This handle is the frame of locking filter pliers: it carries both jaws and takes the thrust of the strut that locks them. From the main pivot, with x rearward and y toward the palm, it holds a 7.2 mm jaw tang on 4.9 mm rivets at (-9.5, 10.5) and (12.3, 6.8), loaded to 4.9 kN; a 6.9 mm jaw turning on a 4.9 mm pivot (3.5 kN); a spring loop at (53.5, 10.1) pulling 33 N; and a threaded bush, 8.7 mm in diameter, on y = 6.5 from x = 104 to 112.5 (2.6 kN). The strut's 7 mm wide head, crowned to 4.3 mm radius, slides from x = 68 to 97 against a surface at y = 13.2 and must not drop out, though its 4.5 mm arm swings on the open side; 100,000 are needed a year, and sheet bends need an inside radius of 1.5 times the thickness.

One piece has to be a jaw housing, a slideway and a screw socket, so I fold it from 2 mm 16MnCr5 sheet. That steel forms soft and can be case hardened afterwards, for the sliding head.

At the front it is a channel 7.4 mm wide inside, 0.2 mm over the tang. Behind the jaws it widens to 9 mm, with a round back of 4.3 mm inside radius to match the head's crown. The edges curl in to leave a 5.2 mm slot, which passes the arm with 0.35 mm a side and catches the head by 0.9 mm a side.

The slot then closes to a socket with an 8.8 mm bore, leaving a brazing gap round the bush. A tongue, lanced from the back and bent in, anchors the spring without another piece.

The pivot's hole is 5 mm in one wall and 4.3 mm in the other, so that a stepped rivet can stand on the far wall and leave the jaw free. Holes are pierced before the socket is closed; brazing and hardening follow.

The model, in CadQuery:

```python
"""Fixed handle."""

from math import cos, radians, sin, tan
import cadquery as cq


def polar(centre, radius, angle):
    return centre[0] + radius * cos(radians(angle)), centre[1] + radius * sin(radians(angle))


PIVOT_A = (0, 0)  # moving jaw in the fixed handle
JAW_RIVETS = [(-9.5, 10.5), (12.3, 6.8)]
HOLE_D = 5
TAIL_HOLE_D = 4.3  # a pivot's shoulder stands on the far wall round this hole, so that setting it can't pinch the joint
SHEET, HANDLE_W, BARREL_W, BARREL_BACK, BARREL_BOTTOM, CROWN = 2, 11.4, 13, 15.2, -2.4, 0.4
LIP_X, LIP_Y, SLOT_W, SEAM_W = 66, -0.8, 5.2, 0.1
NECK_X, NECK_D, SOCKET_X, SOCKET_END, SOCKET_D, SOCKET_CHAMFER, SCREW_Y = 97.3, 12.8, 104, 112.5, 12.4, 0.8, 6.5
FIXED_TROUGH = [(-22, -20, 20.2, HANDLE_W), (0, -20, 19, HANDLE_W), (20, -16, 16.9, HANDLE_W), (32, -12, 15.9, 11.8),
                (52, -9, 15.4, BARREL_W), (60, -6, 15.3, BARREL_W),
                *[(x, BARREL_BOTTOM, BARREL_BACK, BARREL_W) for x in (LIP_X, NECK_X)],
                (SOCKET_X, SCREW_Y - NECK_D / 2, SCREW_Y + NECK_D / 2, NECK_D)]
FIXED_SIDE = [(-18.8, 25, 0), (-19.5, 14.5, 10), (-18.2, 6), (-14.5, -1.8, 10), (-7.5, -6.8), (2, -7.3, 15), (36, 1.2, 50),
              (52, 1.8), (LIP_X + 1, LIP_Y, 5), (SOCKET_END, LIP_Y, 0), (SOCKET_END, 25, 0)]
TONGUE_X, TONGUE_Y, TONGUE_L, TONGUE_W, TONGUE_ANGLE = 46, 14.5, 10, 2.6, -50  # the spring's anchor
DENT_AT, DENT_L, DENT_W, IMPRINT = (93.5, 3.5), 4, 2, 0.25  # marks of the closing die
SOCKET_BORE = NECK_D - 2 * SHEET
BUSH_L = SOCKET_END - SOCKET_X


def outline(points):
    """A wire of lines and arcs, with its corners rounded, ready to extrude."""
    path = cq.Workplane("XY").moveTo(*points[0][:2])
    run = []
    for point in points[1:]:
        run.append(point[:2])
        if len(point) == 3:
            path = path.lineTo(*run[0]) if len(run) == 1 else path.threePointArc(*run)
            run = []
    face = cq.Face.makeFromWires(path.close().val())
    for x, y, r in (p for p in points if len(p) == 3 and p[2]):
        corner = cq.Workplane(obj=face).vertices(cq.selectors.NearestToPointSelector((x, y, 0)))
        face = face.fillet2D(r, corner.vals())
    return cq.Workplane(obj=face.outerWire()).toPending()


def eased(rows, step=3):
    """Rows at close steps, on smooth curves through the given ones that never overshoot them."""
    rates = [[(v - u) / (b[0] - a[0]) for u, v in zip(a, b)] for a, b in zip(rows, rows[1:])]
    inner = [[2 * p * q / (p + q) if p * q > 0 else 0 for p, q in zip(a, b)] for a, b in zip(rates, rates[1:])]
    slopes = [rates[0], *inner, rates[-1]]
    for a, b, start, end in zip(rows, rows[1:], slopes, slopes[1:]):
        span = b[0] - a[0]
        count = int(span // step) + 1
        for t in (k / count for k in range(count)):
            yield [u + (v - u) * t * t * (3 - 2 * t) + span * t * (1 - t) * (p * (1 - t) - q * t) for u, v, p, q in zip(a, b, start, end)]
    yield rows[-1]


def section(x, low, high, width, wall):
    """A rounded rectangle across the body at x, always drawn from the same corner."""
    h, w, r = (high - low) / 2 - wall, width / 2 - wall, (width - CROWN) / 2 - wall
    a, b = h - r, w - r
    return (
        cq.Workplane("YZ", origin=(x, (low + high) / 2, 0))
        .moveTo(-a, -w)
        .lineTo(a, -w)
        .threePointArc(polar((a, -b), r, -45), (h, -b))
        .lineTo(h, b)
        .threePointArc(polar((a, b), r, 45), (a, w))
        .lineTo(-a, w)
        .threePointArc(polar((-a, b), r, 135), (-h, b))
        .lineTo(-h, -b)
        .threePointArc(polar((-a, -b), r, 225), (-a, -w))
        .close()
        .val()
    )


def trough(rows, wall=0):
    """A round-backed body along x; with a wall, the room inside it."""
    return cq.Workplane(obj=cq.Solid.makeLoft([section(*row, wall) for row in eased(rows)]))


def pivot_holes(*places):
    """What is pierced for pivot rivets: the shank's hole in the near wall, and the tail's in the far one."""
    shank = cq.Workplane("XY").pushPoints(places).circle(HOLE_D / 2).extrude(HANDLE_W)
    tail = cq.Workplane("XY").pushPoints(places).circle(TAIL_HOLE_D / 2).extrude(HANDLE_W, both=True)
    return shank.union(tail)


handle = (
    trough(FIXED_TROUGH)
    .cut(trough(FIXED_TROUGH, SHEET))
    .intersect(outline(FIXED_SIDE).extrude(BARREL_W, both=True))
    .cut(cq.Workplane("XY").pushPoints(JAW_RIVETS).circle(HOLE_D / 2).extrude(BARREL_W, both=True))
    .cut(pivot_holes(PIVOT_A))
)

# socket, with the closing die's imprint on its lower half
socket = (
    cq.Workplane("YZ", origin=(SOCKET_X, SCREW_Y, 0))
    .circle(SOCKET_D / 2 - IMPRINT)
    .extrude(BUSH_L)
    .moveTo(0, -SOCKET_D / 2)
    .threePointArc((SOCKET_D / 2, 0), (0, SOCKET_D / 2))
    .close()
    .extrude(BUSH_L)
    .moveTo(0, 0)
    .circle(SOCKET_BORE / 2)
    .cutBlind(BUSH_L)
)
socket_chamfer = (
    cq.Workplane("XY")
    .moveTo(SOCKET_END, SCREW_Y + SOCKET_D / 2)
    .polygon(4, 2 * SOCKET_CHAMFER)
    .revolve(360, (0, SCREW_Y, 0), (1, SCREW_Y, 0))
)
handle = handle.union(socket).cut(socket_chamfer)

# slot between the lips, which closes to the socket's seam
edge = [(TONGUE_X, SLOT_W / 2), (NECK_X + 1, SLOT_W / 2), (SOCKET_X - 1, SEAM_W / 2), (SOCKET_END, SEAM_W / 2)]
slot = (
    cq.Workplane("XZ", origin=(0, SCREW_Y, 0))
    .polyline([(x, -z) for x, z in edge] + edge[::-1])
    .close()
    .extrude(BARREL_W)
)
handle = handle.cut(slot)

# a dent in each side
for side in (1, -1):
    dent = (
        cq.Workplane("XY", origin=(*DENT_AT, side * BARREL_W / 2))
        .slot2D(DENT_L, DENT_W)
        .extrude(IMPRINT, both=True)
    )
    handle = handle.cut(dent)

# tongue for the spring, lanced from the back and bent in
window = (
    cq.Workplane("XZ", origin=(TONGUE_X + TONGUE_L / 2, SCREW_Y, 0))
    .rect(TONGUE_L, TONGUE_W + SEAM_W)
    .extrude(-BARREL_W)
)
knee = (TONGUE_X + SHEET, TONGUE_Y)
tip = polar(knee, TONGUE_L - SHEET, TONGUE_ANGLE)
bend_r = 2 * SHEET
bend = (knee[0] - bend_r * tan(radians(-TONGUE_ANGLE / 2)), TONGUE_Y - bend_r)
outer_r, inner_r = bend_r + SHEET / 2, bend_r - SHEET / 2
bend_end = 90 + TONGUE_ANGLE
bend_middle = 90 + TONGUE_ANGLE / 2
tongue = (
    cq.Workplane("XY")
    .moveTo(TONGUE_X - SHEET, TONGUE_Y + SHEET / 2)
    .lineTo(*polar(bend, outer_r, 90))
    .threePointArc(polar(bend, outer_r, bend_middle), polar(bend, outer_r, bend_end))
    .lineTo(*polar(tip, SHEET / 2, bend_end))
    .lineTo(*polar(tip, -SHEET / 2, bend_end))
    .lineTo(*polar(bend, inner_r, bend_end))
    .threePointArc(polar(bend, inner_r, bend_middle), polar(bend, inner_r, 90))
    .lineTo(TONGUE_X - SHEET, TONGUE_Y - SHEET / 2)
    .close()
    .extrude(TONGUE_W / 2, both=True)
)
handle = handle.cut(window).union(tongue)

result = handle
```
